At the outer end of a hollow arm link, one piece has to close the box and carry the forks of a vertical hinge. Take the hinge pin's axis as datum, with distances toward the link's root. The link's two side plates, 4.76 mm thick, start at 55 mm, where the link is 105 mm wide outside, and spread by 3.3° each. Its floor and roof start at 77 mm; the link is 101.6 mm high. The fork plates lie on the top and the underside. A hinged block with a round head of 40 mm radius turns between the forks, up to 89° each way. The joint passes on about 930 N·m, as bending or as twist, and some 840 N of weight. It works indoors, in 60 machines a year.

The hinge moment has to spread from two fork plates into four thin walls. A solid S355 block does this directly: it is welded to forks, floor and roof, and screwed to the side plates. It is milled from both ends; at this volume a casting pattern would not pay.

It is 101.6 mm high, so the forks seat flush on block and link. Its flanks follow the link's 3.3° taper, from 95 mm wide in front to 98 mm at the back, and the side plates lie flat on them. Its back meets the floor and roof at 77 mm.

The front is hollowed to a 43 mm radius about the pin. A flat front at 33 mm would strike the 40 mm head; the hollow leaves 3 mm all round and still 34 mm of steel on the centreline. Outside the hollow, the front corners are bevelled. Two M5 threads in each flank take screws through the side plates.

The model, in FreeCAD:

```python
"""Nose block. Closes the link: the side plates lie on its flanks, and the hollow in its front follows the hinged block's head.

The hinge pin's axis stands at x = -600, y = 0; the link's root lies toward +x, and z = 0 is at half the link's height.
"""

import math
import FreeCAD as App
import Part
from FreeCAD import Vector

T_WALL = 4.76
T_PLATE = 19.05
PITCH = {3: 0.5, 4: 0.7, 5: 0.8, 6: 1.0, 8: 1.25, 10: 1.5, 12: 1.75, 16: 2.0}
CORE = {3: 2.5, 4: 3.3, 5: 4.2, 6: 5.0, 8: 6.8, 10: 8.5, 12: 10.2, 16: 14.0}
DRILL_POINT = 140
SIDES = (-1, 1)

INNER_REACH = 600
RAIL_X = -41
RUNNER_H = 40
CARRIAGE_BACK, CARRIAGE_T = RAIL_X - RUNNER_H, 18
CARRIAGE_FRONT = CARRIAGE_BACK - CARRIAGE_T
LINK_H = 101.6
FORK_IN = LINK_H / 2
COPE_R = 43
ROOT_FRONT = CARRIAGE_FRONT - T_PLATE
ROOT_HALF, NOSE_X, NOSE_HALF, NOSE_BACK, NOSE_TIP = 77, -545, 52.5, -523, -567
TAPER = math.atan2(ROOT_HALF - NOSE_HALF, ROOT_FRONT - NOSE_X)
NOSE_SCREWS = [(9, -25), (9, 25)]


def inner_half(x):
    """Half the inner link's width."""
    return NOSE_HALF + (x - NOSE_X) * math.tan(TAPER)


def tapered(x0, x1, by):
    return [(x0, by - inner_half(x0)), (x1, by - inner_half(x1)), (x1, inner_half(x1) - by), (x0, inner_half(x0) - by)]


def drill_tool(m, depth, p, way):
    """What one tapped hole takes away, from p along way."""
    r, end = CORE[m] / 2, depth + 3 * PITCH[m]
    thread = Part.makeCylinder(m / 2, depth + 0.01, p - way * 0.01, way)
    core = Part.makeCylinder(r, end - depth, p + way * depth, way)
    point = Part.makeCone(r, 0, r / math.tan(math.radians(DRILL_POINT / 2)), p + way * end, way)
    return thread.fuse(core).fuse(point)


NOSE_TIP_HALF = 30

plan = [(NOSE_TIP, -NOSE_TIP_HALF), *tapered(NOSE_X - 3, NOSE_BACK, T_WALL / math.cos(TAPER)), (NOSE_TIP, NOSE_TIP_HALF)]
points = [Vector(x, y, -FORK_IN) for x, y in plan]
nose = Part.Face(Part.makePolygon(points + points[:1])).extrude(Vector(0, 0, LINK_H))
nose = nose.cut(Part.makeCylinder(COPE_R, LINK_H, Vector(-INNER_REACH, 0, -FORK_IN)))

for side in SIDES:
    along = Vector(math.cos(TAPER), side * math.sin(TAPER), 0)
    way = Vector(math.sin(TAPER), -side * math.cos(TAPER), 0)
    for x, z in NOSE_SCREWS:
        p = Vector(NOSE_X, side * NOSE_HALF, z) + along * x + way * T_WALL
        nose = nose.cut(drill_tool(5, 12, p, way))

result = nose
Part.show(result)
```
